- Keeps rain and hose water out of a robot's hull, under two lids that are lifted for service.
- Datum: front face of the bulkhead before the hull's opening, on the centre line; x to the rear, in mm.
- Lands to seal on: bulkhead x 0–12, cross beam 405.5–430.5, rear wall 592–604, side plates from y ±207 to ±225.
- The lids cover x 0 to 604 and reach y ±223; they meet over the cross beam at x 418.
- 40 lid screws, each in a metal stop ring 7 mm across and 2 mm high, which sets the gap:
  - x 6 and 411: y ±36, ±108, ±180
  - x 425 and 598: y ±65, ±190
  - y ±216: x 17 to 401 in steps of 64, then 477, 529, 579
- The lids are thin, so the seal must close under light pressure.
- 40 a year.

Light closing pressure over a 2 mm gap calls for soft closed-cell foam, which takes up no water. It is 3 mm thick, so the stop rings let it be squeezed by a third and no further, however hard the screws are driven.

One piece serves both lids, because joints at the corners could leak. It measures 604 × 446 mm and has two openings. The strips are 12 mm wide on the bulkhead and rear wall and 16 on the sides. The middle strip is 28 mm, since it carries a row of screws for each lid.

The holes are 7 mm, to fit round the stops. On the 12 mm walls that leaves 2.5 mm of foam on each side of a stop. A laser cuts the outline and all 40 holes from sheet, so no die is needed for 40 pieces a year.

The model, in CadQuery:

```python
"""Deck gasket. The brief's datum lies at X = -142, and the underside at Z = 0."""

import cadquery as cq


def grid(us, vs):
    return [(u, v) for u in us for v in vs]


def both(v):
    return (-v, v)


HULL_IN = 207
HULL_TAIL = 462
PLATE_T = 12
BULKHEAD_X = -136
BEAM_X = 276
REAR_WALL_X = HULL_TAIL - PLATE_T / 2
GASKET_T = 3
GASKET_STOP_D = 7
DECK_HALF = 223
DECK_EDGE = 216
DECK_FRONT = BULKHEAD_X - PLATE_T / 2
DECK_BOLTS_X, DECK_BOLTS_Y = tuple(range(-125, 260, 64)), tuple(range(-180, 181, 72))
COVER_BOLTS_X, COVER_BOLTS_Y = (335, 387, 437), both(190) + both(65)
DECK_BOLTS = grid(DECK_BOLTS_X, both(DECK_EDGE)) + grid((BULKHEAD_X, BEAM_X - 7), DECK_BOLTS_Y)
COVER_BOLTS = grid(COVER_BOLTS_X, both(DECK_EDGE)) + grid((BEAM_X + 7, REAR_WALL_X), COVER_BOLTS_Y)


def patch(u0, u1, v0, v1, r):
    """A gasket-thick rectangle by its edges, with rounded corners."""
    return (
        cq.Workplane("XY")
        .center((u0 + u1) / 2, (v0 + v1) / 2)
        .rect(u1 - u0, v1 - v0)
        .extrude(GASKET_T)
        .edges("|Z")
        .fillet(r)
    )


# Seals deck and rear cover to the hull
result = (
    patch(DECK_FRONT, HULL_TAIL, -DECK_HALF, DECK_HALF, 3)
    .cut(patch(DECK_FRONT + PLATE_T, BEAM_X - 14, -HULL_IN, HULL_IN, 3))
    .cut(patch(BEAM_X + 14, HULL_TAIL - PLATE_T, -HULL_IN, HULL_IN, 3))
    .faces(">Z")
    .workplane(origin=(0, 0, 0))
    .pushPoints(DECK_BOLTS + COVER_BOLTS)
    .hole(GASKET_STOP_D)
)
```
